- Needed: 600 a year, for the inner side of prosthetic fingers. A bag's handle or a tool's grip lies on this cushion.
- It sits on a steel rod 1.5 mm thick. Datum: the rod's pivot, with z along the rod and y toward the palm.
- The rod's front edge lies at y = 1.5 mm near its ends, and bulges to y = 3.6 mm between z = 11.5 and 17.5 mm.
- As the finger bends, the pad sinks between two metal ears that stand 11.4 mm apart. It must not rub on them.
- Load: up to 75 N toward the rod, centred near z = 14 mm, for minutes at a time.
- Sweat, skin grease and outdoor weather.

A handle must not slip or feel the rod's edge, so the pad is chloroprene rubber, which stands weather and skin grease. It is compression moulded; a blade on the core forms the slot for the rod.

The pad straddles the rod. The slot follows the rod's bulge, up to 3 mm deep, so the bond has both flanks as well as the edge, and the handle cannot roll the pad off sideways. It runs from z = 8.4 to 22 mm and so covers the deepest part of the bulge, where the load is meant to lie.

Its front is 7.2 to 7.4 mm from the rod's line, which leaves over 3.5 mm of rubber before the steel. The width of 10.6 mm spreads the load and keeps 0.4 mm to each ear. Front edges are rounded by 1.6 mm. Each flank has two flutes, 6 mm long and 0.5 mm deep.

The model, in FreeCAD:

```python
"""Finger pad."""

import FreeCAD as App
import Part
from FreeCAD import Vector
from math import asin, atan2, cos, degrees, dist, radians, sin

SHEET = 1.5
ROD_W, ROD_BELLY = 3, (3.6, 11.5, 17.5, 27)
FINGER_PAD_W = 10.6


def polar(radius, angle, centre=(0, 0)):
    return centre[0] + radius * cos(radians(angle)), centre[1] + radius * sin(radians(angle))


def heading(a, b):
    return degrees(atan2(b[1] - a[1], b[0] - a[0]))


def outline(corners, x):
    """The face inside a line drawn tight round corners and circles."""
    rings = [(c[:2], c[2] if len(c) > 2 else 0) for c in corners]
    runs, edges = [], []
    for (a, ra), (b, rb) in zip(rings, rings[1:] + rings[:1]):
        out = heading(a, b) - 90 + degrees(asin((ra - rb) / dist(a, b)))
        runs.append((polar(ra, out, a), polar(rb, out, b), out))
    for (centre, r), (_, start, was), (end, after, now) in zip(rings, runs[-1:] + runs, runs):
        if dist(start, end) > 1e-4:
            middle = polar(r, was + (now - was) % 360 / 2, centre)
            edges.append(Part.Arc(Vector(x, *start), Vector(x, *middle), Vector(x, *end)).toShape())
        if dist(end, after) > 1e-4:
            edges.append(Part.LineSegment(Vector(x, *end), Vector(x, *after)).toShape())
    return Part.Face(Part.Wire(edges))


def across(corners, width):
    """A side-view outline, drawn out evenly to both sides."""
    return outline(corners, -width / 2).extrude(Vector(width, 0, 0))


# the stretch of the coupling rod that lies behind the pad
ROD = [(ROD_W / 2, 3.5), (ROD_BELLY[0], ROD_BELLY[1]), (ROD_BELLY[0], ROD_BELLY[2]), (ROD_W / 2, ROD_BELLY[3]),
       (-ROD_W / 2, ROD_BELLY[3]), (-ROD_W / 2, 3.5)]
FINGER_PAD = [(0.6, 8.4), (5, 10.6, 2.2), (3.4, 17, 4), (0.6, 22)]

pad = across(FINGER_PAD, FINGER_PAD_W)
pad = pad.makeFillet(1.6, [e for e in pad.Edges if abs(e.CenterOfMass.x) > 1 and e.CenterOfMass.y > 1])

# two flutes in each flank
flutes = [Part.makeBox(1, 0.9, 6, Vector(side * FINGER_PAD_W / 2 - 0.5, y - 0.45, 13.6 - 3))
          for y in (2.2, 4.2) for side in (1, -1)]

rod = across(ROD, SHEET)
rod = rod.makeFillet(10, [e for e in rod.Edges
                          if abs(e.CenterOfMass.x) < 0.01 and abs(e.CenterOfMass.y - ROD_BELLY[0]) < 0.01])

result = pad.cut(flutes).cut(rod)
Part.show(result)
```
